A wheeled robot platform has drive wheels hung in a light frame below its deck. Between a front and a rear post of that frame we need a part that stops the pair from leaning when the wheels brake or drive sideways with up to 1.6 kN. The posts are 45 mm slotted profile, their facing sides are 270 mm apart, and each has a 10 mm slot for M8 nuts on its centre line. Taking the top of the rails that run from the posts' feet as zero, the deck's underside is at 275 mm. Wet plaster and wash water reach this place. Two go into each machine, 24 a year.

Each post is held at its ends by single screws, so a sideways force would rack the frame. A sheet wall between the posts turns that force into shear, which thin metal carries well: 1,600 N over 270 x 3 mm is 2 MPa.

I cut it by laser from 3.04 mm aluminium 5052-H32 and fold it into a channel, 270 mm across and 250 mm high. The two 45 mm flanges lie flat on the posts and cover their full width. The inside bend radius is 4 mm.

Three M8 holes in each flange sit on the slot's centre line, spread over 195 mm of height. The vertical shear on a post is about 1.5 kN, so each screw has to hold 0.5 kN by friction. The channel's open side lets a key reach all six heads. Black powder coat protects it from plaster.

CAD program (build123d, mm):

```python
"""Frame brace. z is counted from the floor: the top of the rails, the brief's zero, is at z = 445."""

from collections import namedtuple
from functools import cache
from build123d import *

GRID = 45
HALF = GRID / 2
SHEET = 3.04
BEAM_Y = 135
POST_Y = BEAM_Y + HALF
BRACE_Z = (465, 715)
BEND_R = 2
X, Y, Z = Vector(1, 0, 0), Vector(0, 1, 0), Vector(0, 0, 1)
CUT = Mode.SUBTRACT
SIDES = (-1, 1)


def spot(axis, w, u=0, v=0):
    """The point at w along the axis; (u, v) are (y, z) for x, (x, z) for y and (x, y) for z."""
    return Vector({"x": (w, u, v), "y": (u, w, v), "z": (u, v, w)}[axis])


def across(axis, w):
    return Plane(spot(axis, w), x_dir=Y if axis == "x" else X, z_dir={"x": X, "y": -Y, "z": Z}[axis])


def outline(points):
    """A polygon; a third number rounds that corner."""
    flat = [p[:2] for p in points]
    clockwise = sum(a[0] * b[1] - a[1] * b[0] for a, b in zip(flat, flat[1:] + flat[:1])) < 0
    with BuildSketch() as s:
        Polygon(*(flat[::-1] if clockwise else flat), align=None)
        for p in points:
            if len(p) > 2 and p[2]:
                fillet(s.vertices().sort_by_distance((p[0], p[1], 0))[0], p[2])
    return s.sketch


def pad(sketch, axis, a, b, mode=Mode.ADD, edge=(0, 0)):
    """Extrudes a sketch from a to b along the axis; edge rounds the rim at a and at b."""
    way = spot(axis, 1 if b > a else -1)
    with BuildPart() as p:
        extrude(across(axis, a) * sketch, abs(b - a), dir=way)
        for r, end in zip(edge, (0, -1)):
            if r:
                fillet(p.faces().sort_by(Axis((0, 0, 0), way))[end].outer_wire().edges(), r)
    add(p.part, mode=mode)


def spun(profile, mode=Mode.ADD):
    """Revolves a list of (radius, z) about z."""
    revolve(Plane.XZ * outline(profile), Axis.Z, mode=mode)


def folded(path, t, r=BEND_R):
    """The section of a bent sheet: path is one face, and the metal lies to its left."""
    ways = [Vector(b[0] - a[0], b[1] - a[1]).normalized() for a, b in zip(path, path[1:])]
    near, far = [], []
    for p, a, b in zip(path, ways[:1] + ways, ways + ways[-1:]):
        turn = a.cross(b).Z
        q = Vector(*p) + Z.cross(a + b) * (t / (1 + a.dot(b)))
        near.append((*p, 0 if abs(turn) < 1e-6 else r + t * (turn > 0)))
        far.append((q.X, q.Y, 0 if abs(turn) < 1e-6 else r + t * (turn < 0)))
    return outline(near + far[::-1])


PITCH = {3: 0.5, 4: 0.7, 5: 0.8, 6: 1, 8: 1.25, 10: 1.5, 12: 1.75, 16: 2, 20: 2.5}
CLEAR = {3: 3.4, 4: 4.5, 5: 5.5, 6: 6.6, 8: 9, 10: 11, 12: 13.5, 16: 18}
HEAD_ROOM = {3: 6.5, 4: 8, 5: 10, 6: 11, 8: 14, 10: 18, 12: 20, 16: 34}
WASHER = {6: (6.4, 12, 1.6), 10: (10.5, 20, 2), 12: (13, 24, 2.5)}  # ISO 7089: bore, outside, thickness
Bore = namedtuple("Bore", "kind at way d depth m sunk blind room")


def bores(kind, d, axis, a, b, points, m=0, sunk=0, blind=False, room=0):
    return [Bore(kind, spot(axis, a, *p), spot(axis, 1 if b > a else -1), d, abs(b - a), m, sunk, blind, room) for p in points]


def cleared(m, axis, a, b, points, sunk=0, washer=False):
    """Clearance holes, counterbored so deep for the head or for its washer."""
    return bores("plain", CLEAR[m], axis, a, b, points, m, sunk, room=WASHER[m][1] + 2 if washer else HEAD_ROOM[m])


def bore_section(h):
    r, point = h.d / 2, 0.3 * h.d
    if h.kind == "tap":
        end = h.depth + 3 * PITCH[h.m]
        wall = [(h.m / 2, 0), (h.m / 2, h.depth)] + ([(r, h.depth), (r, end), (0, end + point)] if h.blind else [(0, h.depth)])
    elif h.kind == "ream" and h.blind:
        wall = [(r, 0), (r, h.depth), (r - 0.05, h.depth), (r - 0.05, h.depth + 1), (0, h.depth + 1 + point)]
    elif h.kind == "sink":
        wall = [(1.12 * h.m, 0), (r, 1.12 * h.m - r), (r, h.depth), (0, h.depth)]
    elif h.kind == "seat" and h.sunk:
        wall = [(r + h.sunk, 0), (r, h.sunk), (r, h.depth), (0, h.depth)]
    else:
        wall = ([(h.room / 2, 0), (h.room / 2, h.sunk), (r, h.sunk)] if h.sunk else [(r, 0)]) + [(r, h.depth), (0, h.depth)]
    return ((0, 0), *wall)


@cache
def bore_solid(section):
    with BuildPart() as p:
        spun(section)
    return p.part


def drill(holes):
    for section in dict.fromkeys(map(bore_section, holes)):
        tool = bore_solid(section)
        with Locations(*[Plane(h.at, z_dir=h.way) for h in holes if bore_section(h) == section]):
            add(tool, mode=CUT)


BRACE_R, BRACE_Y = 4, POST_Y - HALF
BRACE_PATH = [(-HALF, -BRACE_Y), (HALF, -BRACE_Y), (HALF, BRACE_Y), (-HALF, BRACE_Y)]
BRACE_BOLTS = [h for s in SIDES for h in cleared(8, "y", s * (BRACE_Y - SHEET), s * BRACE_Y, [(0, BRACE_Z[0] + 35), (0, sum(BRACE_Z) / 2), (0, BRACE_Z[1] - 20)])]

with BuildPart() as p:
    pad(folded(BRACE_PATH, SHEET, BRACE_R), "z", *BRACE_Z)
    drill(BRACE_BOLTS)

result = p.part
```
